The canopy is the eye-catcher on a toy quadcopter styled as a spaceship, and should look like a separate, metallic piece.

- It sits on the roof of an ABS shell. Measured from the aircraft's centre (nose toward -y, z from the floor), the seat's half width and height are 6.2 and 42 at y = -52.5; 9.5 and 43 at -47.5; 11 and 44.5 at -35; 12.2 and 45.5 at -23; 6.5 and 52 at -11 (mm).
- The shell has two 2.3 mm holes, at (0, -44) and (0, -18).
- Nothing may rise above z = 60.
- It carries no load but its own weight and a child's grip.
- As light as practical.
- 100,000 a year.

Only look, weight and a clean seat matter here. ABS is light, takes silver paint well and glues to the ABS shell, and injection moulding gives crisp facets.

The lower edge follows the given seat, so no gap shows. Above it stands a 0.8 mm rim with a small step inward. From the step, straight-edged faces rise to a narrow ridge, whose highest point is z = 54.3, well under the limit. The straight edges between sections are what make the canopy look cut from facets.

Inside it is hollow, with walls of about 1 mm and the room open through the seat, so the core draws out downward. Two pegs hang from the roof and reach 2 mm below the seat. They are about 2.0 mm across there, which leaves 0.3 mm in the holes for glue and for the moulds' spread.

Each peg is a cross of two blades, 0.6 mm thick at the roof and 0.44 mm at the tip. Solid round pegs, 2.15 mm thick under a roof of 1.2 mm, would leave sink marks in the painted ridge. The roof also climbs steeply over the front peg, so the rear edge of a flat top would stop 0.2 mm short of it and leave a slit that would trap the core. The pegs' tops therefore slant with the roof and end inside it all round, 0.8 mm below the outer face.

CAD program (FreeCAD, mm):

```python
"""Cockpit."""

import math
import FreeCAD as App
import Part
from FreeCAD import Vector

WALL = 1.0
LEAST_DRAFT = 0.6
PEG_D, PEG_BLADE = 2.0, 0.6  # the blades are half as thick as the roof, so that no sink marks show in the paint
SHELL = [(-64.5, 7, 34, 8, 33, 8.5), (-61.5, 7.2, 37.5, 9.4, 34.5, 9.9), (-52.5, 6.2, 42, 12.2, 35.5, 13.5), (-47.5, 9.5, 43, 14.5, 36, 15.5),
         (-35, 11, 44.5, 17, 36.5, 18.5), (-23, 12.2, 45.5, 15, 38, 15.5), (-11, 6.5, 52, 16, 42.5, 18.5), (-4, 10, 50.5, 17.5, 43, 20.5),
         (9, 14, 44, 20.5, 41, 23), (15.5, 16, 42, 22.5, 39.5, 25), (23, 19, 39, 28.5, 36.5, 30.5), (29.5, 25, 37, 32, 35, 33), (33, 29, 34.4, 31, 34, 31.5)]
BODY_TOP = 54.3
COCKPIT_SEAT = SHELL[2:7]
COCKPIT_RIDGE = [(5, 43.3), (4.2, 47), (2, 54), (3.8, BODY_TOP), (5.4, 53.3)]
COCKPIT_RIM = 0.8
COCKPIT_PEG_Y = (-44, -18)


def tan(degrees):
    return math.tan(math.radians(degrees))


def both_sides(half):
    """A closed outline from its right half, which is listed anticlockwise."""
    return [*half, *[(-x, y) for x, y in reversed(half)]]


def inset(corners, by):
    """An anticlockwise outline with each side moved inward."""
    moved = []
    for before, here, after in zip([corners[-1], *corners], corners, [*corners[1:], corners[0]]):
        a, b = [Vector(p[1] - q[1], q[0] - p[0], 0).normalize() for p, q in ((before, here), (here, after))]
        point = Vector(here[0], here[1], 0) + (a + b) * (by / (1 + a.dot(b)))
        moved.append((point.x, point.y))
    return moved


def skin(sections):
    """A loft through closed outlines in space."""
    wires = [Part.makePolygon([Vector(*p) for p in [*corners, corners[0]]]) for corners in sections]
    return Part.makeLoft(wires, True, True)


def arch(y, half, base, wall=0.0):
    """A symmetric section at y that stands on base. With a wall it is the room inside, open toward the base."""
    way = 1 if half[-1][1] > base else -1
    outline = both_sides([(x, (z - base) * way) for x, z in half])
    room = inset(outline, wall)
    for k in (0, -1):
        room[k] = (room[k][0], -wall)
    return [(x, y, base + h * way) for x, h in room]


def between(rows, y):
    """The row at y, on the straight line between its neighbours."""
    a, b = next((a, b) for a, b in zip(rows, rows[1:]) if y <= b[0])
    return tuple(p + (q - p) * (y - a[0]) / (b[0] - a[0]) for p, q in zip(a, b))


def shortened(rows, front, rear):
    """The same rows with both ends drawn in."""
    y0, y1 = rows[0][0] + front, rows[-1][0] - rear
    return [between(rows, y0), *[row for row in rows if y0 < row[0] < y1], between(rows, y1)]


def seat_z(y):
    return between(SHELL, y)[2]


def cockpit_rows():
    return [(y, x, z, *ridge) for (y, x, z, *_), ridge in zip(COCKPIT_SEAT, COCKPIT_RIDGE)]


def cockpit_room(wall):
    """The hollow under the cockpit; it runs out through the seat."""
    rows = shortened(cockpit_rows(), 1.5 * wall, 1.5 * wall)
    return skin([arch(y, [(x - 1.5 * wall, z - 0.5), (x - 1.55 * wall, z + 0.05), (ridge - 0.6 * wall, top - 1.2 * wall)], z - 0.5) for y, x, z, ridge, top in rows])


def peg(y):
    """A cross of two blades that hangs from the roof at y. Its top slants with the roof and ends inside it."""
    rows, tip, blade, arm = cockpit_rows(), seat_z(y) - 2, PEG_BLADE / 2, PEG_D / 2 + 0.025
    cross = both_sides([(blade, -arm), (blade, -blade), (arm, -blade), (arm, blade), (blade, blade), (blade, arm)])
    end = inset(cross, (between(rows, y)[4] - tip) * tan(LEAST_DRAFT))
    return skin([[(x, y + dy, between(rows, y + dy)[4] - 0.8) for x, dy in cross], [(x, y + dy, tip) for x, dy in end]])


rows = cockpit_rows()
cockpit = skin([arch(y, [(x, z), (x - 0.05, z + COCKPIT_RIM), (x - COCKPIT_RIM, z + COCKPIT_RIM + 0.1), (ridge, top)], z) for y, x, z, ridge, top in rows])
cockpit = cockpit.cut(cockpit_room(WALL))
for y in COCKPIT_PEG_Y:
    cockpit = cockpit.fuse(peg(y))

result = cockpit
Part.show(result)
```
